- Job: hold an orchard tractor's covers and tank tray to the outside of its upright steel frame plates.
- Frame plate: 15 mm thick. Its outer face is the datum.
- Cover or tray: a sheet 3 or 4 mm thick that lies flat on the part. An M8 x 12 screw comes down through it, 15 mm out from the datum.
- Nobody can reach underneath once the sheet is on.
- Load: up to 2 kN downward from the tray, at worst on the part's outer edge. Covers only rattle.
- Mud, water and spray reach it.
- One design has to serve left and right: 160 a year.

With no access from below, the thread has to be in the part itself. I laser-cut it from 10 mm S355 and weld its straight edge to the frame plate.

It stands out 30 mm, which puts the M8 thread in its middle, and is 70 mm long. With 2 kN on the outer edge, the root sees 2,000 x 30 / (70 x 10² / 6) = 51 MPa. The screw reaches 9 mm into the thread under a 3 mm sheet and 8 under a 4 mm one, so its tip never stands out below.

The two outer corners have a 10 mm radius, which leaves no sharp points and lets paint hold. The outline is symmetrical, so the same piece fits both sides when turned round. The thread is masked during painting.

The model, in FreeCAD:

```python
"""Frame tab. The origin is on the screw's axis, in the top face; the frame plate's outer face is at x = -15."""

import FreeCAD as App
import Part
from FreeCAD import Vector

FRAME_X = 270
TAB_X = 285
TAB_T = 10

tab = Part.makeBox(15 - (FRAME_X - TAB_X), 70, TAB_T, Vector(FRAME_X - TAB_X, -35, -TAB_T))

# Round the two upright edges away from the frame
corners = [e for e in tab.Edges if abs(e.Length - TAB_T) < 0.001 and e.CenterOfMass.x > 0]
tab = tab.makeFillet(10, corners)

tab = tab.cut(Part.makeCylinder(4, TAB_T + 2, Vector(0, 0, -TAB_T - 1)))

result = tab
Part.show(result)
```
